- Job: a straight link in a hand-built construction toy, used as leg, hanger, post or bearer.
- Pins enter from either face at 0, 8, 16, 24, 32, 40 and 48 mm from the first hole. They are 4.7 mm thick, with ribs to 4.98 mm and springy end lips to 5.3 mm.
- Each pin's collar, 5.9 mm across, sinks 0.65 mm into the face. The lips must open out within 0.8 mm of the far face.
- Like pieces lie alongside and on top at 8 mm pitch, so it stays under 8 mm in width and height.
- Loads: as a bearer, 2.4 N along the holes' direction, on an attached leg 40 mm beyond the nearest support; as a post, about 180 N across the holes in mid-stroke and more near the stroke's ends, 24 mm beyond the nearest support, when the pusher that it drives is held: the servo then stalls at 0.5 N m, geared down 7.5 to 1 onto a crank of 20.4 mm radius.
- Indoor use, pushed together by children.
- 600,000 a year, in two colours.

Six hundred thousand a year, with seven accurate holes each, calls for injection moulding, and ABS holds its size and stays tough. The section is 7.4 x 7.8 mm, which leaves play between neighbours at 8 mm pitch.

The holes are 4.9 mm, so a pin's ribs grip by 0.08 mm. Counterbores of 6.2 x 0.8 mm at both faces take a collar or free the lips, and the beam works either way up.

A solid bar would sink as it cools. Waisted pockets 3.1 mm deep from each face leave a 1.6 mm web and side walls of 1.1 mm. The outside tapers by 0.6 degrees from mid-height, where the mould parts.

The weakest section is through a hole. There a bearer's 2.4 N x 40 mm = 96 N mm on a section modulus of about 19 mm³ gives 5 MPa. That is far below the 40 MPa or so at which ABS yields. A post's 180 N x 24 mm = 4320 N mm bends it the stiffer way, on about 45 mm³, and gives 96 MPa, over twice what ABS bears; with a third lost to friction in the gears it is still 64 MPa.

So with a rigid drive, the post can bend for good or snap when the pusher is held. The designer of the 24-tooth gear on the crank's countershaft is therefore asked for one of the same size whose hub slips at 0.025 N m. From there it is geared down 5 to 1, which makes 0.125 N m on the crank. That holds the push to about 6 N in mid-stroke and the stress to 3 MPa. It still feeds the ball: to press it between the tyres, which give way, takes about 2 x 1.3 mm x 7 N/mm x sin 9° = 3 N.

Near the ends of the stroke a crank pushes harder. The worst case is a pusher held 0.74 mm before the front end: the crank can just force its way past dead centre, and the post has to bend by that much. At about 88 N/mm this takes 65 N and gives 35 MPa, still below yield. Held earlier, the clutch slips first. A clutch set twice as high would let 55 MPa through.

CAD program (build123d, mm):

```python
"""Beam 7."""

from functools import cache
from math import atan2, degrees, radians, tan
from build123d import *

PITCH = 8
BEAM_WIDTH, BEAM_HEIGHT = 7.4, 7.8
HOLE_D, COUNTERBORE_D, COUNTERBORE_DEPTH = 4.9, 6.2, 0.8
POCKET_WIDTH, POCKET_DEPTH, EYE_D = 5.2, 3.1, 7.2
CROSS_D, CROSS_ARM = 4.72, 1.85  # at the middle: the tips grip, the flanks drive; cut to fit on trial shots
DRAFT, POCKET_DRAFT = 0.6, 1


def level(z):
    return Plane.XY.offset(z)


def mirrored(points):
    """A half section and its image below the middle plane, as one run."""
    return [*points, *[(r, -z) for r, z in reversed(points) if z]]


@cache
def cross(diameter=CROSS_D, arm=CROSS_ARM):
    with BuildSketch() as section:
        Rectangle(2 * diameter, arm)
        Rectangle(arm, 2 * diameter)
        Circle(diameter / 2, mode=Mode.INTERSECT)
    return section.sketch


def lean(height, draft=DRAFT):
    return height * tan(radians(draft))


@cache
def cross_bore(depth, size):
    """A cross hole grips in its middle and opens toward both ends, so that a thumb can push the axle through."""
    mouth = cross(CROSS_D + 2 * lean(depth), CROSS_ARM + 2 * lean(depth))
    with BuildPart() as part:
        loft([level(-depth) * mouth, cross(size * CROSS_D, size * CROSS_ARM), level(depth) * mouth], ruled=True)
    return part.part


def cross_hole(at=(0, 0), depth=BEAM_HEIGHT / 2, size=1):
    with Locations(at):
        add(cross_bore(depth, size), mode=Mode.SUBTRACT)


@cache
def pin_hole():
    top, floor = BEAM_HEIGHT / 2, BEAM_HEIGHT / 2 - COUNTERBORE_DEPTH
    half = [(HOLE_D / 2 + lean(floor), floor), (COUNTERBORE_D / 2, floor), (COUNTERBORE_D / 2 + lean(COUNTERBORE_DEPTH, POCKET_DRAFT), top), (0, top)]
    with BuildPart() as part:
        with BuildSketch(Plane.XZ):
            Polygon(*mirrored([*half[::-1], (HOLE_D / 2, 0)]), align=None)
        revolve(axis=Axis.Z)
    return part.part


def pin_holes(places):
    """Cuts pin holes with a counterbore at each end."""
    with Locations(*places):
        add(pin_hole(), mode=Mode.SUBTRACT)


def bar_outline(start, end):
    with BuildSketch() as outline:
        with Locations((Vector(start) + Vector(end)) / 2):
            SlotCenterToCenter((Vector(end) - Vector(start)).length, BEAM_WIDTH, rotation=degrees(atan2(end[1] - start[1], end[0] - start[0])))
    return outline.sketch


@cache
def pocket():
    """The waisted pocket between two holes that lie along x."""
    with BuildPart() as part:
        with BuildSketch(level(BEAM_HEIGHT / 2)):
            Rectangle(PITCH, POCKET_WIDTH)
        extrude(amount=-POCKET_DEPTH, taper=POCKET_DRAFT)
        with Locations(*[(x, 0, (BEAM_HEIGHT - POCKET_DEPTH) / 2) for x in (-PITCH / 2, PITCH / 2)]):
            Cone(EYE_D / 2 + lean(POCKET_DEPTH, POCKET_DRAFT), EYE_D / 2, POCKET_DEPTH, mode=Mode.SUBTRACT)
    return part.part


def pockets(run, faces=(0, 180)):
    """Cuts pockets between the neighbouring holes of a run, in the top (0) and the bottom face (180)."""
    with Locations(*[Location((Vector(a) + Vector(b)) / 2, 0 if a[1] == b[1] else 90) * Rot(face, 0, 0) for a, b in zip(run, run[1:]) for face in faces]):
        add(pocket(), mode=Mode.SUBTRACT)


def beam_holes(long, short=1):
    """Hole centres from the end of the short leg round the corner to the end of the long one."""
    return [(0, n * PITCH) for n in range(short - 1, 0, -1)] + [(n * PITCH, 0) for n in range(long)]


long = 7
short = 1
keyed_end = False

holes = beam_holes(long, short)
with BuildPart() as part:
    extrude(bar_outline((0, 0), holes[-1]), BEAM_HEIGHT / 2, both=True, taper=DRAFT)
    if short > 1:
        extrude(bar_outline((0, 0), holes[0]), BEAM_HEIGHT / 2, both=True, taper=DRAFT)
    pockets(holes)
    pin_holes(holes[:-1] if keyed_end else holes)
    if keyed_end:
        cross_hole(holes[-1])

result = part.part
```
